Chips leave a conveyor through an opening in the underside of its head and fall into a bin. An open chute guides them; this part is its back, and carries it.
- Datum: the lower edge of the trough's end wall, and the centre line.
- The end wall is flat and 230 mm wide overall. It has M5 nuts on the centre line and 95 mm to each side, 15 mm above its lower edge.
- The bin is 280 mm wide, and its rim stands 55 mm below the datum. The back must reach inside it.
- The chute's two cheeks are 2 mm sheet and end against this part. Their outer faces lean in from 113 mm off the centre line, 8 mm down, to 98.6 mm, 76 mm down.
- The chute weighs about 0.3 kg, reaches 170 mm towards the tail and has no other support.
- Wet steel chips strike it.
- It must come off with the chute. 300 a year.

I use one flat plate of 3 mm S235, laser-cut, with the chute welded to it. It needs no bend, because it simply continues the end wall downwards.

The lower edge is 82 mm below the wall's edge, so it dips 27 mm into the bin and chips can't jump out behind. Below the wall the sides taper from 230 to 198 mm, following the cheeks. They stand out about 2 mm beyond them, and the bottom 6 mm, which leaves a land for the weld.

Above, the plate laps 45 mm over the end wall and closes the joint. Three 5.5 mm holes take M5 screws. The chute hangs on the tail side, so its weight tips the plate's top against the wall; the 30 mm above the screws bears there and keeps the chute level.

Corners have a 2 mm radius. Plate and chute are coated together and come off with three screws.

The part in FreeCAD (millimetres):

```python
"""Apron. Hangs from the end wall and forms the back of the chute.

X = 0 is the centre line. Y runs up, and the end wall's lower edge lies at Y = 240 (HEAD_FLOOR).
"""

import FreeCAD as App
import Part
from FreeCAD import Vector

CLEARANCE = {4: 4.5, 5: 5.5, 6: 6.6, 8: 9}
CORNER = 2
WIDTH = 230
WALL = 3
HALF = WIDTH / 2
HEAD_FLOOR = 240
COVER_THREAD = 5
APRON_CORNER, APRON_BOTTOM = 99, 158
APRON_TOP, APRON_SCREWS, APRON_SCREW_Z, WELD_LAND = 285, (-95, 0, 95), 255, 4


def both_sides(edge):
    """A symmetric outline from its right-hand edge."""
    return [*edge, *((-x, y) for x, y in edge[::-1])]


outline = both_sides([(APRON_CORNER, APRON_BOTTOM), (HALF, HEAD_FLOOR - 2 * WELD_LAND), (HALF, APRON_TOP)])
points = [Vector(x, y, 0) for x, y in outline]
part = Part.Face(Part.makePolygon(points + points[:1])).extrude(Vector(0, 0, WALL))

# Only the corner edges, which run through the plate, have their centres at mid-thickness
corners = [e for e in part.Edges if abs(e.CenterOfMass.z - WALL / 2) < 0.01]
part = part.makeFillet(CORNER, corners)

holes = [
    Part.makeCylinder(CLEARANCE[COVER_THREAD] / 2, WALL + 2, Vector(x, APRON_SCREW_Z, -1))
    for x in APRON_SCREWS
]
result = part.cut(holes)
Part.show(result)
```
